Design the moving half of the joint that lets a drone's arm fold down 90°. Datum: centre of the joint's upright mating face, on the arm's axis; x outward, z up.

- Arm tube: 40 mm outside, from x 4 outward.
- Hinge screw: 6 mm, across the arm at x 0, z -30, in a bush 8 mm outside and 10 mm long.
- Fixed half: slot 10.2 mm wide; a stop pad has its underside at z -25 and begins at x -16.5, running inboard.
- Latch: turns on a 4 mm pin at x 11, z 29; its slot is 10.4 mm wide. Its 5.5 mm spring stands at x 22, z 23.

Leads and a hose pass through the middle. The rotor lifts with 177 N at x 443. If someone drops the arm, the stop may see an estimated 13 kN. Spray and dust. 1,800 a year.

Lift gives 177 × 443 = 78 N m at the joint and closes the mating faces at their top edge, 52 mm above the screw. The screw therefore pulls with about 1.5 kN on a 10 mm wide lug, 25 MPa on the bush.

I saw blanks from 7075-T6 profile, mill them and have them anodised, as this alloy resists spray less well than 6061. The barrel is an octagon 44 mm across flats and 50 mm long. Its 40.2 mm bore leaves a bonded seat 46 mm deep, and a rivet in each side secures it. A 4 mm web stops the tube and keeps a 36 mm way for leads and hose, with a chamfered mouth.

Below the screw the lug grows a heel. At 90° it meets the stop pad between 16.5 and 22 mm from the screw, and a large fillet eases its root. A dropped arm sets the alloy: 13 kN at 19.25 mm bends it with 250 N m, and across the bush hole, with 3.5 mm of metal on one side and 17 mm on the other, that gives about 310 MPa. 6061-T6 would yield at about 276 MPa, but 7075-T6 yields only at about 500 MPa. That settles the lug, but the barrel's shape is still open: the same 250 N m pulls and pushes with about 13 kN along the lug's 28 mm foot, where the barrel wall is only 1.9 mm thick. Arms with 7075-T6 tongues must therefore be dropped onto their stops before the series, and the wall must grow if it dents or cracks. The model below has the 1.9 mm wall. On top, a 10 mm rib carries the latch pin's ear and a 7 mm round seat for the spring.

CAD program (CadQuery, mm):

```python
"""Hinge tongue, of 7075-T6: a dropped arm bends its lug to about 310 MPa."""

from math import acos, atan2, cos, hypot, sin
import cadquery as cq

BOND_GAP = 0.2
TUBE_D = 40
TUBE_SEAT = TUBE_D + BOND_GAP
HINGE_L, HINGE_AF, HINGE_CHAMFER, HINGE_WEB, HINGE_WAY_D = 50, 44, 12, 4, 36
HINGE_PIN_Z = -30
LUG_R = 7.5
LUG_FOOT = 28
TONGUE_W = 10
HINGE_BUSH_D = 8
RIVET_X = 43
RIVET_HOLE = 3.1
RIB_W, HINGE_FILLET = 10, 4.2
HEEL_FROM = 12
HEEL_TO = 22
HEEL_TIP = 6
STOP_T = 3
LUG_BROW, WAY_CHAMFER = 2.6, 1
LATCH_X = 11
LATCH_Z = 29
LATCH_PIN_D = 4
EAR_R = 5
LATCH_TOP = 40
SPRING_X = 22
SPRING_SEAT_D = 7
SPRING_FOOT = 23
SPRING_PAD_Z = 24.5


def both_sides(half):
    return [*half, *[(-x, y) for x, y in reversed(half)]]


def hinge_octagon():
    half, flat = HINGE_AF / 2, HINGE_AF / 2 - HINGE_CHAMFER
    return both_sides([(flat, -half), (half, -flat), (half, flat), (flat, half)])


def hinge_barrel():
    """The part that takes the tube."""
    way_r, seat_r = HINGE_WAY_D / 2, TUBE_SEAT / 2
    bore = (
        cq.Workplane("XY")
        .polyline([
            (0, 0),
            (0, way_r + WAY_CHAMFER),
            (WAY_CHAMFER, way_r),
            (HINGE_WEB, way_r),
            (HINGE_WEB, seat_r),
            (HINGE_L - 0.4, seat_r),
            (HINGE_L, seat_r + 0.4),
            (HINGE_L, 0),
        ])
        .close()
        .revolve(360, (0, 0, 0), (1, 0, 0))
    )
    rivets = cq.Workplane("XZ").center(RIVET_X, 0).circle(RIVET_HOLE / 2).extrude(HINGE_AF, both=True)
    return cq.Workplane("YZ").polyline(hinge_octagon()).close().extrude(HINGE_L).cut(bore).cut(rivets)


def hinge_lug():
    """The lug under a hinge half; the tongue's heel meets the fork when the arm hangs down."""
    under = -HINGE_AF / 2 - HINGE_PIN_Z

    def tangent(point, side):
        angle = atan2(point[1], point[0]) + side * acos(LUG_R / hypot(*point))
        return LUG_R * cos(angle), LUG_R * sin(angle)

    foot, brow, root = (LUG_FOOT, under), (-LUG_BROW, LUG_R), (STOP_T - under, -HEEL_FROM)
    return (
        cq.Workplane("XZ", origin=(0, 0, HINGE_PIN_Z))
        .moveTo(*tangent(brow, 1))
        .threePointArc((-LUG_R, 0), tangent(root, -1))
        .lineTo(*root)
        .lineTo(root[0], -HEEL_TO)
        .lineTo(root[0] + HEEL_TIP, -HEEL_TO)
        .lineTo(*foot)
        .lineTo(LUG_FOOT + 5, under)
        .lineTo(LUG_FOOT + 5, under + 1)
        .lineTo(0, under + 1)
        .lineTo(0, LUG_R)
        .lineTo(*brow)
        .close()
        .moveTo(0, 0)
        .circle(HINGE_BUSH_D / 2)
        .extrude(TONGUE_W / 2, both=True)
        .edges(cq.selectors.NearestToPointSelector((foot[0], 0, HINGE_PIN_Z + foot[1])))
        .fillet(HINGE_FILLET)
        .edges(cq.selectors.NearestToPointSelector((root[0], 0, HINGE_PIN_Z + root[1])))
        .fillet(3 * HINGE_FILLET)
    )


top = HINGE_AF / 2
roots = [(SPRING_X + 8.5, top), (LATCH_X + EAR_R, SPRING_PAD_Z), (LATCH_X - EAR_R, top)]
ear = (
    cq.Workplane("XZ")
    .moveTo(0, top)
    .lineTo(0, top - 1)
    .lineTo(RIVET_X, top - 1)
    .lineTo(RIVET_X, top)
    .lineTo(*roots[0])
    .lineTo(SPRING_X + 5, SPRING_PAD_Z)
    .lineTo(*roots[1])
    .lineTo(LATCH_X + EAR_R, LATCH_Z)
    .threePointArc((LATCH_X, LATCH_Z + EAR_R), (LATCH_X - EAR_R, LATCH_Z))
    .lineTo(*roots[2])
    .close()
    .moveTo(LATCH_X, LATCH_Z)
    .circle(LATCH_PIN_D / 2)
    .extrude(RIB_W / 2, both=True)
)
root_edges = [ear.edges(cq.selectors.NearestToPointSelector((x, 0, z))).val() for x, z in roots]
ear = ear.newObject(root_edges).fillet(HINGE_FILLET)

spring_seat = (
    cq.Workplane("XY", origin=(SPRING_X, 0, SPRING_FOOT))
    .circle(SPRING_SEAT_D / 2)
    .extrude(LATCH_TOP - SPRING_FOOT)
)

result = hinge_barrel().union(hinge_lug()).union(ear).cut(spring_seat)
```
